Two of the three towers of a wooden delta printer need this upright, 40 a year. It stands on the table and carries the decks and one axis. Heights count from the table, sideways places from its centreline, seen from the printer's centre.

- Decks butt on its inner face with 108 mm wide edges; their upper faces are at 198 and 945 mm.
- Wood screws, 4 mm, come from parts on the inner face. Cleat: ±22 at 154 and 0 at 168. Idler plate: ±14 at 245. Rod block: ±35 at 916.5. Switch block: 14 left at 889.5.
- Cable ties, 4.8 mm wide, pass through it at ±48, heights 922.4 and 949.6, and 33 left, heights 882.4 and 895.6.
- Load: a third of 13.5 kg, and up to 35 N sideways in a crash, through the blocks beside the decks.
- The air is damp in autumn and dry in winter.

A tower has to stay flat, because the guide rods follow it. A solid board would cup with the seasons, so this is 18 mm plywood, ripped to 108 mm to match the decks' edges and crosscut at 970 mm. That leaves about 18 mm of wood above the highest tie hole.

The crash load enters beside the decks, so it passes into them and hardly bends the long middle. Plain flat stock is enough, without ribs or a second layer.

All the work is in the holes, and a drilling jig places them alike on every plank. Screw pilots are 2.6 mm and 14 mm deep from the inner face. With the drill's point they still leave about 3 mm, so the outer face stays whole. The tie holes are 5.5 mm and go right through, which gives a 4.8 mm tie room to be threaded. At the edges they leave 3.2 mm of wood, enough for a tie that pulls toward the deck.

The model, in build123d:

```python
"""Plank."""

from build123d import *

PLANK_W = 108
PLANK_T = 18
PLANK_H = 970
DECK_T, LOWER_DECK_Z, TOP_DECK_Z = 15, 198, 945  # the decks' upper faces
CLEAT_H = 45
CLEAT_SCREWS = ((-22, 16), (0, 30), (22, 16))
HEAD_BLOCK_H = 27
BLOCK_SCREW_X = 35
CORNER_TIE_X = 48
CORNER_TIE_Z = 923
CORNER_TIE_H = 26
CLEAT_Z = LOWER_DECK_Z - DECK_T - CLEAT_H
HEAD_BLOCK_Z = TOP_DECK_Z - DECK_T - HEAD_BLOCK_H
BACK_SCREW_X = 14
BACK_SCREW_Z = 245
TIE_T = 1.2
TIE_HOLE_D = 5.5
SWITCH_BLOCK_H = 27
SWITCH_TIE_X = -33
SWITCH_TIE_Z = 883
SWITCH_TIE_H = 12
SWITCH_SCREW_X = -14
SWITCH_BLOCK_Z = HEAD_BLOCK_Z - SWITCH_BLOCK_H  # it butts on the head block, so that it can't turn
SIDES = (-1, 1)
BELOW = (Align.CENTER, Align.CENTER, Align.MAX)
OUT = (0, 1, 0)
DRILL_POINT = 0.3  # a 118 degree point, in diameters


def hole(at, along, d, depth, **more):
    """A drilled hole; more: countersink, ream, tap with tap_depth, flat for a flat floor."""
    return {"at": list(at), "along": list(along), "d": d, "depth": depth, **more}


def drill(holes):
    """Cuts holes into the part that is being built."""
    for h in holes:
        with Locations(Plane(origin=h["at"], z_dir=-Vector(*h["along"]))):
            Cylinder(h.get("ream", h["d"]) / 2, h["depth"], align=BELOW, mode=Mode.SUBTRACT)
            if not h.get("flat"):
                with Locations((0, 0, -h["depth"])):
                    Cone(0, h["d"] / 2, DRILL_POINT * h["d"], align=BELOW, mode=Mode.SUBTRACT)
            if "tap" in h:
                Cylinder(h["tap"] / 2, h["tap_depth"], align=BELOW, mode=Mode.SUBTRACT)
            if "countersink" in h:
                Cone(0, h["countersink"] / 2, h["countersink"] / 2, align=BELOW, mode=Mode.SUBTRACT)


def pilot(at, along, depth, d=2.6):
    return hole(at, along, d, depth)


PLANK_HOLES = [
    *[pilot((x, 0, CLEAT_Z + z), OUT, 14) for x, z in CLEAT_SCREWS],
    *[pilot((s * BACK_SCREW_X, 0, BACK_SCREW_Z), OUT, 14) for s in SIDES],
    *[pilot((s * BLOCK_SCREW_X, 0, HEAD_BLOCK_Z + HEAD_BLOCK_H / 2), OUT, 14) for s in SIDES],
    pilot((SWITCH_SCREW_X, 0, SWITCH_BLOCK_Z + SWITCH_BLOCK_H / 2), OUT, 14),
    *[hole((SWITCH_TIE_X, 0, SWITCH_TIE_Z + z), OUT, TIE_HOLE_D, PLANK_T + 1) for z in (-TIE_T / 2, SWITCH_TIE_H + TIE_T / 2)],
    *[hole((s * CORNER_TIE_X, 0, CORNER_TIE_Z + z), OUT, TIE_HOLE_D, PLANK_T + 1) for s in SIDES for z in (-TIE_T / 2, CORNER_TIE_H + TIE_T / 2)],
]
size = (PLANK_W, PLANK_T, PLANK_H)
align = (Align.CENTER, Align.MIN, Align.MIN)
holes = PLANK_HOLES

with BuildPart() as part:
    Box(*size, align=align)
    drill(holes)

result = part.part
```
